Design a swinging blade for the counterclockwise rotors (seen from above) of a toy quadcopter. Two blades make a rotor.

The blade hangs on an upright pin 3 mm across, 5.5 mm from the rotor axis, in a slot 2.7 mm high between hub plate and cap. Plate and cap are 7 mm wide, and their ends are rounded about the pin, 3.5 mm in radius. A post of 3.8 mm diameter stands on the rotor axis. The blade must turn freely on the pin, so that spin throws it straight, a blow knocks it aside, and it can be laid at right angles to the hub for storage.

A rotor lifts 0.24 N in hover at 6,600 rpm and 0.37 N at 8,200 rpm, the top speed. At blade height the drone's body stays at least 58 mm from the rotor axis. The arm's cap, 8.3 mm in radius, lies 5 mm below the slot's floor.

It will hit walls, furniture and fingers, from 0 to 40 °C. 1.2 million a year.

Lift at low power wants a long blade, and the body allows 58 mm. The tip ends 51.3 mm from the pin, which is 56.8 mm from the rotor axis.

I mould it in polypropylene, which bends in a crash where a stiffer plastic would crack. It must be an impact copolymer, as the plain homopolymer turns brittle near 0 °C. The blade thins from 1.2 to 0.8 mm, and its edges are 0.5 mm thick, not sharp.

The chord is widest, about 13 mm, at 15 mm from the pin and narrows outward. The pitch falls from about 17° there to 11° at 43 mm, because the outer part moves faster. The section has 4.5% camber.

The eye is 5.8 mm across and 2.4 mm high, which leaves 0.3 mm of end play, and its 3.2 mm bore turns freely on the pin. At 8,200 rpm a blade of about 0.39 g pulls with some 8 N. The eye's two sides total 2.6 × 2.4 = 6.2 mm², so they see about 1.3 MPa. An oval shank blends the eye into the blade.

The model, in CadQuery:

```python
"""Blade B."""

import math
import cadquery as cq

PLAY = 0.1
PIVOT_D = 3
EYE_D = 5.8
EYE_H = 2.4
BLADE_ROWS = [
    (3.9, 2.3, 1.4, -2.3, 1, 1.2),
    (6, 3, 1.7, -3.8, 0.1, 1.1),
    (10, 4.1, 1.9, -6.8, -1.6, 1),
    (15, 4.5, 1.7, -8, -2.2, 0.9),
    (23, 4.3, 1.1, -7.6, -2.2, 0.9),
    (33, 3.7, 0.1, -6.3, -2.2, 0.8),
    (43, 2.9, -1.1, -4.9, -2.6, 0.8),
    (49.5, 2.1, -2, -4, -3, 0.8),
    (51.3, 0.6, -2.4, -3.6, -3.1, 0.8),
]
BLADE_EDGE = 0.5
BLADE_CAMBER = 0.045
SHANK_L = 10


def evenly(rows, count):
    """Rows at even steps of their first column, on curves that pass through the given ones and never overshoot."""
    rates = [[(v - u) / (b[0] - a[0]) for u, v in zip(a, b)] for a, b in zip(rows, rows[1:])]
    slopes = [rates[0], *([2 * p * q / (p + q) if p * q > 0 else 0 for p, q in zip(a, b)] for a, b in zip(rates, rates[1:])), rates[-1]]
    out = []
    for i in range(count):
        s = rows[0][0] + (rows[-1][0] - rows[0][0]) * i / (count - 1)
        k = max(j for j in range(len(rates)) if rows[j][0] <= s + 1e-9)
        h = rows[k + 1][0] - rows[k][0]
        t = (s - rows[k][0]) / h
        out.append([(1 + 2 * t) * (1 - t) ** 2 * a + t * (1 - t) ** 2 * h * p + t * t * (3 - 2 * t) * b + t * t * (t - 1) * h * q
                    for a, b, p, q in zip(rows[k], rows[k + 1], slopes[k], slopes[k + 1])])
    return out


def blade_rows():
    return evenly(BLADE_ROWS[:-1], 13) + [BLADE_ROWS[-1]]


def blade_line(row, share, lift):
    """A point share of the way from the leading to the trailing edge; lift is 1 on the upper face, -1 on the lower, 0 on the camber line."""
    x, lead_y, lead_z, trail_y, trail_z, thick = row
    bow = 4 * share * (1 - share)
    camber = BLADE_CAMBER * (lead_y - trail_y) * bow * min(max(x - BLADE_ROWS[0][0], 0) / 6, 1)
    return cq.Vector(x, lead_y + (trail_y - lead_y) * share, lead_z + (trail_z - lead_z) * share + camber + lift * (BLADE_EDGE + (thick - BLADE_EDGE) * (1 - (1 - 2 * share) ** 4)) / 2)


def make_blade_b():
    """Turns counterclockwise, seen from above. The pivot is at the origin, and the eye stands on z = 0."""
    sections = []
    for row in blade_rows():
        upper, lower = ([blade_line(row, k / 6, lift) for k in range(7)] for lift in (1, -1))
        sections.append(cq.Wire.assembleEdges([
            cq.Edge.makeSpline(upper),
            cq.Edge.makeLine(upper[-1], lower[-1]),
            cq.Edge.makeSpline(lower[::-1]),
            cq.Edge.makeLine(lower[0], upper[0]),
        ]))
    blade = cq.Workplane(obj=cq.Solid.makeLoft(sections))
    eye = cq.Workplane("XY").circle(EYE_D / 2).extrude(EYE_H)
    # the shank runs out into the blade
    shank = (
        cq.Workplane("YZ", origin=(1.8, 0, 0))
        .center(0, EYE_H / 2)
        .ellipse(2.1, EYE_H / 2 - 0.15)
        .workplane(offset=SHANK_L - 1.8)
        .center(0.6, 1.35 - EYE_H / 2)
        .ellipse(1.3, 0.75)
        .loft(combine=False)
    )
    bore = cq.Workplane("XY").circle(PIVOT_D / 2 + PLAY).extrude(EYE_H)
    return blade.union(eye).union(shank).cut(bore)


result = make_blade_b()
```
